A robot's base carries a small circuit board with a lithium cell on the outside of its connection box. This part covers it. Fitters take it off to change the cell.

- Datum: a point on the flat, near-upright box wall, which is cast iron about 14 mm thick.
- The board, 38 wide and 68 high, is centred 13 mm to one side of the datum and level with it.
- A lead hole of 18 mm lies 21 mm to the other side.
- Cell, plug and lead need 35 mm of depth from the wall.
- The flat field round the datum is 95 wide and 104 high.
- Indoor shop, IP40; no load beyond knocks and handling.
- Removable with one common hand tool.
- 1,000 a year.

The cover must span board and lead hole, 62 mm across, and stay inside the flat field. A box of 76 x 100 x 44 mm does both and leaves 41 mm of depth inside. It is injection moulded in ABS with a 3 mm wall: light, tough against knocks and non-conducting over a live cell.

Two M4 screws hold it, one in the middle of each short end, 87 mm apart. Each sits in a notch open to the outside, on a 3 mm floor, so a short screw does and the key has free access. The notches' inner walls stay about 2 mm clear of the board's ends.

The sides have 1.5° of draft, the corners a 10 mm radius and the top edge 6 mm. The gate is on a small flat in the side of the lower rim, so its stub cannot hold the seating face off the wall.

The part in FreeCAD (millimetres):

```python
"""Battery cover."""

import math
import FreeCAD as App
import Part
from FreeCAD import Vector

DRAFT = 1.5
SLOPE = math.tan(math.radians(DRAFT))
COVER_WALL, NOTCH_R = 3, 4.6

METRIC = {3: (0.5, 5.5, 2.5, 3.4, 6.5), 4: (0.7, 7, 3, 4.5, 8), 5: (0.8, 8.5, 4, 5.5, 9.5), 6: (1, 10, 5, 6.6, 11), 8: (1.25, 13, 6, 9, 14), 10: (1.5, 16, 8, 11, 18), 12: (1.75, 18, 10, 13.5, 20),
          14: (2, 21, 12, 15.5, 23)}
BATTERY_COVER_W, BATTERY_COVER_L, BATTERY_COVER_H = 76, 100, 44
BATTERY_COVER_EARS = [(0, 43.5, 90), (0, -43.5, 270)]


def rect(x0, y0, x1, y1, radius, z):
    """A rectangle with round corners at height z."""
    r, m = radius, radius * (1 - math.sqrt(0.5))
    edges = [
        Part.LineSegment(Vector(x0 + r, y0, z), Vector(x1 - r, y0, z)),
        Part.Arc(Vector(x1 - r, y0, z), Vector(x1 - m, y0 + m, z), Vector(x1, y0 + r, z)),
        Part.LineSegment(Vector(x1, y0 + r, z), Vector(x1, y1 - r, z)),
        Part.Arc(Vector(x1, y1 - r, z), Vector(x1 - m, y1 - m, z), Vector(x1 - r, y1, z)),
        Part.LineSegment(Vector(x1 - r, y1, z), Vector(x0 + r, y1, z)),
        Part.Arc(Vector(x0 + r, y1, z), Vector(x0 + m, y1 - m, z), Vector(x0, y1 - r, z)),
        Part.LineSegment(Vector(x0, y1 - r, z), Vector(x0, y0 + r, z)),
        Part.Arc(Vector(x0, y0 + r, z), Vector(x0 + m, y0 + m, z), Vector(x0 + r, y0, z)),
    ]
    return Part.Wire([e.toShape() for e in edges])


def slot(length, r, z):
    """A slot at height z that runs along x from a centre at the origin."""
    edges = [
        Part.LineSegment(Vector(0, -r, z), Vector(length, -r, z)),
        Part.Arc(Vector(length, -r, z), Vector(length + r, 0, z), Vector(length, r, z)),
        Part.LineSegment(Vector(length, r, z), Vector(0, r, z)),
        Part.Arc(Vector(0, r, z), Vector(-r, 0, z), Vector(0, -r, z)),
    ]
    return Part.Wire([e.toShape() for e in edges])


def cover_body(shape, high, edge, draft, ears, wall=0):
    """The outside of a cover with a notch for each screw, or with a wall the room inside it."""
    x0, y0, x1, y1, radius = shape
    top = high - wall
    rims = []
    for z in (0, top):
        inset = wall + z * math.tan(math.radians(draft))
        rims.append(rect(x0 + inset, y0 + inset, x1 - inset, y1 - inset, radius - inset, z))
    body = Part.makeLoft(rims, True, True)
    body = body.makeFillet(edge - wall, [e for e in body.Edges if e.BoundBox.ZMin > top - 0.01])

    floor = -1 if wall else COVER_WALL
    notch = Part.makeLoft([slot(30, NOTCH_R + wall + (z - COVER_WALL) * SLOPE, z) for z in (floor, high + 1)], True, True)
    for x, y, way in ears:
        body = body.cut(notch.rotated(Vector(0, 0, 0), Vector(0, 0, 1), way).translated(Vector(x, y, 0)))

    if wall:
        # the rims of the notches, without the lines where their round ends meet their flat sides
        reach = NOTCH_R + 2 * wall
        rim_edges = [e for e in body.Edges
                     if e.BoundBox.XMin > -reach and e.BoundBox.XMax < reach
                     and e.CenterOfMass.z > 0.1
                     and all(abs(e.CenterOfMass.y - y) > 0.01 for _, y, _ in ears)]
        body = body.makeFillet(COVER_WALL / 2, rim_edges)
    return body


def battery_cover_form():
    return (-BATTERY_COVER_W / 2, -BATTERY_COVER_L / 2, BATTERY_COVER_W / 2, BATTERY_COVER_L / 2, 10), BATTERY_COVER_H, 6, DRAFT, BATTERY_COVER_EARS


BATTERY_COVER_GATE = (270, 16)
GATE_W, GATE_H = 4, COVER_WALL / 2

form = battery_cover_form()
way, aside = BATTERY_COVER_GATE

flat = Part.makeBox(1.1, GATE_W, GATE_H, Vector(BATTERY_COVER_L / 2 - 1, aside - GATE_W / 2, 0))
flat = flat.rotated(Vector(0, 0, 0), Vector(0, 0, 1), way)

shell = cover_body(*form).fuse(flat).removeSplitter()
shell = shell.cut(cover_body(*form, wall=COVER_WALL))
for x, y, _ in form[4]:
    shell = shell.cut(Part.makeCylinder(METRIC[4][3] / 2, COVER_WALL + 2, Vector(x, y, -1)))

result = shell.removeSplitter()
Part.show(result)
```
